Design the sheet from which the stator core of a small outer-rotor motor is stacked. Radii and diameters are about the motor's axis.

- The core sits on an aluminium tube, 48 mm outside, that has one flat 0.3 mm deep. The flat must set the core's angle, with a slot centred on it for the leads.
- Magnets spin round it on an inside diameter of 62.6 mm; the air gap should be 0.3 mm.
- 24 coils, each of fourteen turns of 0.6 mm wire, are wound from outside with a needle.
- Each tooth carries about 50 µWb, alternating at up to 570 Hz. Keep teeth under 1.8 T.
- The core may be 11 mm long.
- The sheets must be insulated from each other and hold together without rivets.
- The largest press is 25 t.
- 310,000 sheets a year.

At 570 Hz eddy currents decide the steel, so I take M270-35A, 0.35 mm thick. The strip is sold with self-bonding varnish, which insulates the sheets and joins them when the stack is baked. Thirty-one make 10.85 mm. A progressive die punches slots and bore and blanks the outline.

The outside is 62 mm, for the 0.3 mm gap. The bore is 48.04 mm, with a flat that matches the tube's and has a slot centred over it.

Teeth are 3 mm wide: 50 µWb / (3 x 10.85 mm²) = 1.54 T. The slots' floor lies at about 51.4 mm diameter, which leaves a 1.66 mm ring to carry the flux between teeth.

Each tooth ends in a shoe that keeps the wire in and spreads the flux. The slot mouth is 1.8 mm, so a needle with 0.6 mm wire can pass. Slot corners have a 0.15 mm radius.

The model, in CadQuery:

```python
"""Stator lamination."""

import math
import cadquery as cq

EDGE = 0.3  # half of how far the slot's outline runs past the rim, so that its mouth is cut open
BOND_PLAY = 0.02  # play of a seat that retaining compound holds
TUBE_D = 48
TUBE_FLAT = 0.3
STATOR_D = 62
SLOTS = 24
LAMINATION_T = 0.35
STATOR_BORE = TUBE_D + 2 * BOND_PLAY
SLOT_ROOT_D, TOOTH_W, SHOE_R, SLOT_MOUTH, SLOT_CORNER = 51.4, 3, 30.1, 1.8, 0.15


def slot_outline():
    """Corners (x, y) of the winding slot that lies on +x; its mouth runs on past the stator's rim."""
    half = math.pi / SLOTS
    on_tooth = lambda along, across: (along * math.cos(half) + across * math.sin(half), along * math.sin(half) - across * math.cos(half))
    side = [on_tooth(SLOT_ROOT_D / 2, TOOTH_W / 2), on_tooth(SHOE_R, TOOTH_W / 2),
            ((SHOE_R - SLOT_MOUTH / 2 * math.sin(half)) / math.cos(half), SLOT_MOUTH / 2),
            (STATOR_D / 2 + 2 * EDGE, SLOT_MOUTH / 2)]
    return [(x, -y) for x, y in side] + side[::-1]


slot = cq.Workplane("XY").polyline(slot_outline()).close().extrude(LAMINATION_T).edges("|Z").fillet(SLOT_CORNER)
slots = cq.Workplane("XY").polarArray(0, 0, 360, SLOTS).eachpoint(lambda loc: slot.val().moved(loc))

flat_x = STATOR_BORE / 2 - TUBE_FLAT
flat_y = math.sqrt((STATOR_BORE / 2) ** 2 - flat_x ** 2)
bore = (
    cq.Workplane("XY")
    .moveTo(flat_x, -flat_y)
    .threePointArc((-STATOR_BORE / 2, 0), (flat_x, flat_y))
    .close()
    .extrude(LAMINATION_T)
)

lamination = cq.Workplane("XY").circle(STATOR_D / 2).extrude(LAMINATION_T).cut(bore).cut(slots)

result = lamination
```
